Upper body of an indoor two-wheeled robot, 300 a year. Datum: x left, y back from the axle, z up from the floor; mm.

- Board below: top z 16.6, 88 wide, nose arc R58 about y −8. On the arc: sensors ±14° and ±31.5°, 7 wide, 6.4 high; switch 0°, 10×5.1; contacts ±37.7°; USB socket 43.8°. On each flank, y −40.2: a ground sensor under the board, its solder joints 0.6 high on top. Lamp: (−37.8, −44.2).
- Screws Ø2.2: case (±31, −39.5), (±24, 18.4); hood (±17.5, −51). Pins Ø2: (±13, −44.5).
- Two motors 12×10, faces x ±28.3, axis z 30, M1.6 threads 9 apart.
- Ballast Ø18.6, y −46, up to z 23.9, its top edge chamfered 3.
- Cell 52×30×10, well forward.
- Plugs from above: (0, −10.5), (14, −10.5), (−27, −47.5). The second one's lead, Ø2.2, is gripped before it leaves for the phone.
- A phone leans forward 15° on it, its back through y 10.5, z 61.7; 43 N near there. Its clip has two M2 screws, 46 apart.
- Toy bricks: studs Ø4.8, pitch 8. A hand leans on the front with 100 N.

Nearly everything in the robot locates on this piece, so it is one ABS moulding with walls of mostly 2.2 mm, parted at the board's top face. The core forms the notches for sensors, switch, contacts and socket from that rim upward, so they need no slides.

The phone's lean gives the backrest an overhanging front. The motor house's roof stops at y 1.8, ahead of the backrest's foremost point at y 5.1, and the core reaches up through that gap. Only six holes lie across the pull, four for motor screws and two for the clip's inserts; they are drilled.

The backrest is 3 mm thick with a 4.4 mm head. Against the 43 N, four ribs run down to the board and haunches lead its edges into the side walls.

A 45° ramp and a trough in the deck carry the cell forward. The deck's underside clears the ballast by 0.5 mm, so a leaning hand ends up on steel. Four studs, 1.6 mm high, stand on the nose, centred on y −55. Between its two screws the hood's front edge steps back to y −46.5, and a 2×2 brick, 16 mm long, ends 0.5 mm ahead of it. With the studs 4.5 mm further back, that edge would run across the rear pair, and only the front pair would take a brick. The rear pair stands at the edge of the ballast's flat top and the front pair under 5 mm behind the nose's wall, so steel and wall share the push of a hand on a brick. The hood's designer is asked to close the two stud notches in that edge, 5.4 mm wide and 2 mm high, which nothing needs. A hatch and a window let the plugs go straight down.

The model, in build123d:

```python
"""Chassis."""

import functools
import math
from build123d import *

BRICK_PITCH, BRICK_D, STUD_H, STUD_Y = 8, 4.8, 1.6, -55  # a 2 x 2 brick ends 0.5 ahead of the hood's front edge
WHEEL_D = 60
AXLE_Z = WHEEL_D / 2
MOTOR_X = 28.3
MOTOR_H = 10
MOTOR_BOSS = 4
MOTOR_SCREWS = 9
BOARD_Z = 15
BOARD_T = 1.6
DECK_H = 10
RIM_Z = BOARD_Z + BOARD_T
DECK_Z = RIM_Z + DECK_H
NOSE_Y, NOSE_R, WING_X, WING_Y, BODY_X, TAIL_Y = -66, 58, 44, -33.5, 31.1, 37
NOSE_CENTRE = NOSE_Y + NOSE_R
WALL, DRAFT, SHUT_DRAFT, INSIDE_R = 2.2, 1, 3.5, 0.6
WINDOW_X, WINDOW_W, WINDOW_Y = -37.8, 5.6, -47.6
SENSOR_ANGLES, SENSOR_NOTCH = (-31.5, -14, 14, 31.5), (7.6, 6.8)
SWITCH_NOTCH = (10.8, 5.5)
NOTCH_BEVEL = 1.3  # on both sides of the three middle notches
CONTACT_ANGLE, CONTACT_NOTCH = 37.7, (6, 2.1)
USB_ANGLE, USB_NOTCH = 43.8, (8.2, 3.2)
SENSOR_W = 7
GROUND_FLANK_Y = -40.2
LEAN, REST_Y, REST_Z = 15, 10.5, 61.7
HOLDER = Location((0, REST_Y, REST_Z), (LEAN, 0, 0))
REST_X, REST_TOP, REST_HEAD, REST_HEAD_U, REST_T, REST_CORNER = 26.3, 4.4, 4.4, -5.5, 3, 3
HAUNCH_Y, HAUNCH_H, TOE_T = 11.4, 7, 1.4  # they lead the backrest's edges into the side walls
BAND_SCREW_X = 23
INSERT_D = 3
RAMP_Y, RAMP_Z, RAMP_ANGLE, TROUGH_Z, HOUSE_Y, HOUSE_Z, SLOT_Y = -32.5, 19, 45, 20.8, -45, 40.4, 1.8
HATCH_X, HATCH_FRONT, HATCH_BACK = 22, -21.5, -5  # open above the motor and audio sockets
SEAT_RIBS_X, REST_RIBS_X, RIB_T = (-19.8, -9, 9, 19.8), (-17, -6, 6, 17), 1.2
CELL_W = 30
CASE_SCREWS = [(-31, -39.5), (31, -39.5), (-24, 18.4), (24, 18.4)]
CASE_PINS = [(-13, -44.5), (13, -44.5)]
PIN_D = 2
HOOD_SCREWS = [(-17.5, -51), (17.5, -51)]
HOOD_HEAD_Z = 17.9
HOOD_POST_D = 5.4
PILOT_D = 1.75
PILOT_L = 7.8
CLEAR_D = 2.4
BOSS_D = 4.6
SKID_Y = -46
WEIGHT_D = 18.6
WEIGHT_CHAMFER = 3
WEIGHT_GAP = 0.5
SOCKETS = {"cell": (2, -27, -47.5), "audio": (3, 14, -10.5), "motors": (4, 0, -10.5), "dock": (4, -15.5, -7)}
CELL_WINDOW = (11, 8)  # in the deck, above the cell's socket
AUDIO_D = 2.2
AUDIO_FORK = (22, -1.6)
GRIP_SQUEEZE = 0.2
FORK_W = 6
FORK_H = 4.5
ABOVE = (Align.CENTER, Align.CENTER, Align.MIN)


def tan(degrees):
    return math.tan(math.radians(degrees))


def held(x, n, u):
    """A point of the leaning holder."""
    return tuple((HOLDER * Pos(x, n, u)).position)


def rest_y(z, n=0):
    """Where the holder's plane n lies at height z."""
    return REST_Y + n / math.cos(math.radians(LEAN)) - (z - REST_Z) * tan(LEAN)


def ramp_y(z, under=0):
    """Where the ramp, or a plane so far under it, lies at height z."""
    return RAMP_Y + (z - RAMP_Z) / tan(RAMP_ANGLE) + under / math.sin(math.radians(RAMP_ANGLE))


def on_nose(angle, inset=0, z=RIM_Z):
    """A place on the nose's arc whose -y looks outward."""
    return Pos(0, NOSE_CENTRE, z) * Rot(0, 0, angle) * Pos(0, inset - NOSE_R, 0)


def on_flank(side, inset=0, z=RIM_Z):
    """A place on a wing's flank whose -y looks outward."""
    return Pos(side * (WING_X - inset), GROUND_FLANK_Y, z) * Rot(0, 0, side * 90)


def on_axle(side, x, turn=0):
    """A place on the axle whose z points outward."""
    return Pos(side * x, 0, AXLE_Z) * Rot(turn, 0, 0) * Rot(0, side * 90, 0) * Rot(0, 0, side * 90)


MOTOR_WALL_X = BODY_X - (AXLE_Z - RIM_Z) * tan(DRAFT)


def nose_plan(inset=0):
    x, r = WING_X - inset, NOSE_R - inset
    corner = NOSE_CENTRE - math.sqrt(r * r - x * x)
    with BuildSketch() as plan:
        with BuildLine():
            Polyline((x, corner), (x, WING_Y - inset), (-x, WING_Y - inset), (-x, corner))
            ThreePointArc((-x, corner), (0, NOSE_Y + inset), (x, corner))
        make_face()
    return plan.sketch


def side_profile(points):
    with BuildSketch(Plane.YZ) as profile:
        with BuildLine():
            Polyline(*points, close=True)
        make_face()
    return profile.sketch


def drafted_block(width, depth, height, angle=SHUT_DRAFT):
    """A block on z = 0 that has this width and depth at its top."""
    more = 2 * height * tan(angle)
    with BuildPart() as block:
        with BuildSketch():
            Rectangle(width + more, depth + more)
        extrude(amount=height, taper=angle)
    return block.part


def lead_fork(d):
    """A post on z = 0 with a flared slot from above, which grips a lead that runs along y."""
    r = (d - GRIP_SQUEEZE) / 2
    with BuildPart() as fork:
        add(drafted_block(FORK_W, RIB_T, FORK_H, DRAFT))
        with BuildSketch(Plane.XZ):
            Polygon((r - 0.03, 0), (r + 0.03, FORK_H - 1), (r + 0.6, FORK_H), (-r - 0.6, FORK_H), (-r - 0.03, FORK_H - 1), (0.03 - r, 0), align=None)
        extrude(amount=RIB_T, both=True, mode=Mode.SUBTRACT)
    return fork.part


def house(half, wall):
    """The motor house with the ramp at its front, outside (wall 0) or inside."""
    back, deck, roof = -REST_T if wall else 0, DECK_Z - wall, HOUSE_Z - wall
    slot = [(SLOT_Y, roof), (SLOT_Y + 0.1, HOUSE_Z)] if wall else []
    with BuildPart() as solid:
        with BuildSketch(Plane.XY.offset(RIM_Z)):
            Rectangle(2 * half, 4 * BODY_X)
        extrude(amount=HOUSE_Z - RIM_Z, taper=DRAFT)
        extrude(side_profile([(HOUSE_Y, RIM_Z), (HOUSE_Y, deck), (ramp_y(deck, wall), deck), (ramp_y(roof, wall), roof), *slot, (rest_y(HOUSE_Z, back), HOUSE_Z), (rest_y(RIM_Z, back), RIM_Z)]),
                amount=WING_X, both=True, mode=Mode.INTERSECT)
    return solid.part


def trough(wall):
    """The vee in the deck that takes the cell's lower edge, inside (wall 0) or outside."""
    floor = TROUGH_Z - wall
    with BuildPart() as vee:
        with BuildSketch(Plane.XY.offset(floor)):
            with Locations((0, RAMP_Y)):
                Rectangle(2 * (MOTOR_X + wall), CELL_W)
        extrude(amount=DECK_Z - floor, taper=-DRAFT)
        rear = [(ramp_y(z, wall), z) for z in (floor, DECK_Z)]
        extrude(side_profile(rear + [(2 * RAMP_Y - y, z) for y, z in rear[::-1]]), amount=WING_X, both=True, mode=Mode.INTERSECT)
    return vee.part


@functools.cache
def chassis_room():
    """All that is hollow under deck, ramp and backrest."""
    with BuildPart() as room:
        extrude(Pos(0, 0, RIM_Z) * nose_plan(WALL), amount=DECK_H - WALL)
        draft(room.faces().filter_by(Axis.Z, reverse=True), Plane.XY.offset(RIM_Z), DRAFT)
        fillet(room.edges().group_by(Axis.Z)[-1], INSIDE_R)
        add(house(MOTOR_X + (AXLE_Z - RIM_Z) * tan(DRAFT), WALL))
        add(trough(WALL), mode=Mode.SUBTRACT)
        with BuildSketch(Plane.XZ.offset(-SKID_Y)):  # over the nose weight
            r, flat, roof = WEIGHT_D / 2 + WEIGHT_GAP, WEIGHT_D / 2 - WEIGHT_CHAMFER, DECK_Z - WALL
            Polygon((0, RIM_Z), (r + 0.2, RIM_Z), (r, roof - r + flat), (flat, roof), (0, roof), align=None)
        revolve(axis=Axis((0, SKID_Y, 0), (0, 0, 1)))
    return room.part


@functools.cache
def chassis_openings():
    """What the core forms from the rim up: notches for sensors, switch, contacts, socket and motor shafts, the deck's windows and the hatch."""
    notches = [(angle, *SENSOR_NOTCH) for angle in SENSOR_ANGLES] + [(0, *SWITCH_NOTCH), (USB_ANGLE, *USB_NOTCH), (CONTACT_ANGLE, *CONTACT_NOTCH), (-CONTACT_ANGLE, *CONTACT_NOTCH)]
    tools = [on_nose(angle, 1.3) * drafted_block(width, 4.4, height) for angle, width, height in notches]
    for angle, width, height in notches[1:3] + notches[4:5]:
        with BuildPart() as bevels:
            with BuildSketch():
                Trapezoid(width + 2 * NOTCH_BEVEL + 2, NOTCH_BEVEL + 1.5, 45, align=(Align.CENTER, Align.MIN))
            extrude(amount=height, taper=SHUT_DRAFT)
        tools.append(on_nose(angle, -0.9) * bevels.part)
    tools += [on_flank(side, 1) * drafted_block(SENSOR_W, 4, 1) for side in (1, -1)]  # over the ground sensors' solder joints
    tools.append(Pos(WINDOW_X, (WINDOW_Y + WING_Y + 1) / 2, RIM_Z) * drafted_block(WINDOW_W, WING_Y + 1 - WINDOW_Y, DECK_H + 1))
    tools.append(Pos(*SOCKETS["cell"][1:], DECK_Z - WALL - 1) * drafted_block(*CELL_WINDOW, WALL + 1))
    tools.append(Pos(0, (HATCH_FRONT + HATCH_BACK) / 2 + 0.4, DECK_Z) * drafted_block(2 * HATCH_X, HATCH_BACK - HATCH_FRONT - 0.8, HOUSE_Z - DECK_Z))
    r, drop = MOTOR_BOSS / 2 + 0.1, AXLE_Z - RIM_Z
    for side in (1, -1):
        with BuildPart() as slot:
            with BuildSketch(Plane.YZ):
                with BuildLine():
                    Polyline((-r, AXLE_Z), (-r - drop * tan(SHUT_DRAFT), RIM_Z), (r + drop * tan(SHUT_DRAFT), RIM_Z), (r, AXLE_Z))
                    ThreePointArc((r, AXLE_Z), (0, AXLE_Z + r), (-r, AXLE_Z))
                make_face()
            extrude(amount=WING_X, both=True)
            with Locations((side * (MOTOR_X + BODY_X) / 2, 0, RIM_Z)):
                add(drafted_block(4, 10, drop + 3), mode=Mode.INTERSECT)
        tools.append(slot.part)
    return tools


def rest_channel():
    """The hollow in the backrest's front, between its edges and under its head."""
    foot = -(REST_Z - HOUSE_Z) - 4
    with BuildPart() as channel:
        with BuildSketch(Plane.XZ.offset(REST_T)):
            with Locations((0, (foot + REST_HEAD_U) / 2)):
                Trapezoid(2 * (REST_X - 1.3), REST_HEAD_U - foot, 90 - DRAFT)
            with Locations((0, REST_HEAD_U)):  # behind the phone's clip, between its screws
                Trapezoid(2 * (BAND_SCREW_X - INSERT_D - 0.2), REST_TOP - WALL - REST_HEAD_U, 90 - DRAFT, align=(Align.CENTER, Align.MIN))
        extrude(amount=REST_HEAD - REST_T)
    return HOLDER * channel.part


def boss_pockets():
    with BuildPart() as pockets:  # they core the rear bosses from above
        with Locations(*[(x, y, RIM_Z + PILOT_L + 1.5) for x, y in CASE_SCREWS[2:]]):
            Cone(1.1, 1.4, 14, align=ABOVE)
    return pockets.part


def hood_screw_bores():
    with BuildPart() as bores:
        with Locations(*[(x, y, HOOD_HEAD_Z) for x, y in HOOD_SCREWS]):
            Cone(CLEAR_D / 2, CLEAR_D / 2 + 0.15, DECK_Z - HOOD_HEAD_Z, align=ABOVE)
    return bores.part


def haunch():
    """It leads the backrest's edge down into the side wall, and runs out forward on that wall's top."""
    inner, outer, top = REST_X - 0.5, BODY_X - (HOUSE_Z - RIM_Z) * tan(DRAFT) - 0.1, HOUSE_Z + HAUNCH_H
    wall, toe = MOTOR_X - (HOUSE_Z - AXLE_Z) * tan(DRAFT), SLOT_Y + 0.4
    with BuildPart() as brace:
        with BuildSketch(Plane.XY.offset(HOUSE_Z)):
            Polygon((wall + TOE_T, toe), (wall + TOE_T, HAUNCH_Y), (BODY_X, HAUNCH_Y), (BODY_X, TAIL_Y), (inner - 1, TAIL_Y), (inner - 1, HAUNCH_Y), (wall - 1, HAUNCH_Y),
                    (wall, HAUNCH_Y - 1), (wall, toe), align=None)
        extrude(amount=HAUNCH_H, taper=DRAFT)
        with BuildSketch(Plane.XZ):
            Polygon((inner, HOUSE_Z), (outer, HOUSE_Z), (outer - 0.05, HOUSE_Z + 1.8), (inner + 0.7, top), (inner, top), align=None)
        extrude(amount=TAIL_Y, both=True, mode=Mode.INTERSECT)
        extrude(side_profile([(toe, HOUSE_Z), (rest_y(top, -1), top), (rest_y(top), top), (rest_y(HOUSE_Z), HOUSE_Z)]), amount=WING_X, both=True, mode=Mode.INTERSECT)
    return brace.part


def backrest():
    foot = -(REST_Z - HOUSE_Z) - 3
    with BuildPart() as rest:
        with BuildSketch(Plane.XZ):
            with Locations((0, (foot + REST_TOP) / 2)):
                outline = Trapezoid(2 * REST_X + 1, REST_TOP - foot, 90 - DRAFT)
            fillet(outline.vertices().group_by(Axis.Y)[-1], REST_CORNER)
        extrude(amount=REST_HEAD)
        fillet(rest.faces().sort_by(Axis.Y)[-1].edges().filter_by_position(Axis.Z, 0, REST_TOP + 1), 1)
    with BuildPart() as placed:
        add(HOLDER * rest.part)
        split(bisect_by=Plane.XY.offset(HOUSE_Z))
        add(rest_channel(), mode=Mode.SUBTRACT)
        add([haunch(), mirror(haunch(), Plane.YZ, mode=Mode.PRIVATE)])
    return placed.part


def hanging_rib(x, points):
    """A rib across x through (y, z) points, which thins toward the rim."""
    top = max(z for _, z in points)
    with BuildPart() as rib:
        with BuildSketch(Plane.XZ):
            with BuildLine():
                thick = RIB_T / 2 + (top - RIM_Z) * tan(0.6)
                Polyline((x - RIB_T / 2, RIM_Z), (x + RIB_T / 2, RIM_Z), (x + thick, top), (x - thick, top), close=True)
            make_face()
        extrude(amount=WING_X, both=True)
        extrude(side_profile(points), amount=WING_X, both=True, mode=Mode.INTERSECT)
    return rib.part


@functools.cache
def chassis_moulding():
    with BuildPart() as skin:
        extrude(Pos(0, 0, RIM_Z) * nose_plan(), amount=DECK_H)
        draft(skin.faces().filter_by(Axis.Z, reverse=True), Plane.XY.offset(RIM_Z), DRAFT)
        fillet(skin.faces().sort_by(Axis.Z)[-1].edges().sort_by(Axis.Y)[0], 0.6)
        add(house(BODY_X, 0))
        add(trough(0), mode=Mode.SUBTRACT)
    with BuildPart() as bosses:
        for x, y in CASE_SCREWS + CASE_PINS:
            with Locations((x, y, RIM_Z)):
                Cone(BOSS_D / 2, BOSS_D / 2 + 0.3, HOUSE_Z - RIM_Z, align=ABOVE)
        with Locations(*[(x, y, HOOD_HEAD_Z) for x, y in HOOD_SCREWS]):
            Cone(HOOD_POST_D / 2, HOOD_POST_D / 2 + 0.15, DECK_Z - HOOD_HEAD_Z, align=ABOVE)
        add(skin.part, mode=Mode.INTERSECT)
    seat, roof = AXLE_Z + MOTOR_H / 2 + 0.15, HOUSE_Z - WALL / 2
    with BuildPart() as chassis:
        add(skin.part)
        add(chassis_room(), mode=Mode.SUBTRACT)
        add(backrest())
        add(bosses.part)
        for x in SEAT_RIBS_X:  # the motors lie against these
            add(hanging_rib(x, [(HATCH_BACK + 0.6, roof), (HATCH_BACK + 0.8, seat), (SLOT_Y - 0.8, seat), (SLOT_Y - 0.6, roof)]))
        for x in REST_RIBS_X:  # from the backrest's head down to the board
            top = held(0, -REST_HEAD, REST_TOP - WALL + 1)[2]
            add(hanging_rib(x, [(rest_y(RIM_Z, -REST_HEAD), RIM_Z), (rest_y(RIM_Z, -1), RIM_Z), (rest_y(top, -1), top), (rest_y(top, -REST_HEAD), top)]))
        with Locations(Pos(*AUDIO_FORK, HOUSE_Z) * Rot(0, 0, 90)):
            add(lead_fork(AUDIO_D))
        with BuildSketch(Plane.XY.offset(DECK_Z)):
            with Locations((0, STUD_Y)), GridLocations(BRICK_PITCH, BRICK_PITCH, 2, 2):
                Circle(BRICK_D / 2)
        studs = extrude(amount=STUD_H)
        fillet(studs.edges().group_by(Axis.Z)[-1], 0.3)
        add(chassis_openings(), mode=Mode.SUBTRACT)
        for (x, y), d in [(at, PILOT_D) for at in CASE_SCREWS] + [(at, PIN_D + 0.25) for at in CASE_PINS]:
            with Locations((x, y, RIM_Z)):
                Cone(d / 2 + 0.04, d / 2 - 0.04, PILOT_L, align=ABOVE, mode=Mode.SUBTRACT)
                Cone(d / 2 + 0.3, d / 2, 0.3, align=ABOVE, mode=Mode.SUBTRACT)
        add(boss_pockets(), mode=Mode.SUBTRACT)
        add(hood_screw_bores(), mode=Mode.SUBTRACT)
    return chassis.part


MOTOR_HOLE = 1.8
MOTOR_SCREW_AT = [on_axle(side, MOTOR_WALL_X) * Pos(x, 0, 0) for side in (1, -1) for x in (-MOTOR_SCREWS / 2, MOTOR_SCREWS / 2)]
BAND_SCREW_AT = [HOLDER * Pos(x, -REST_HEAD, 0) * Rot(90, 0, 0) for x in (-BAND_SCREW_X, BAND_SCREW_X)]

with BuildPart() as chassis:
    add(chassis_moulding())
    with Locations(*MOTOR_SCREW_AT):
        Cylinder(MOTOR_HOLE / 2, 3 * WALL, mode=Mode.SUBTRACT)
    with Locations(*BAND_SCREW_AT):
        Cylinder(INSERT_D / 2, 3 * REST_HEAD, mode=Mode.SUBTRACT)

result = chassis.part
```
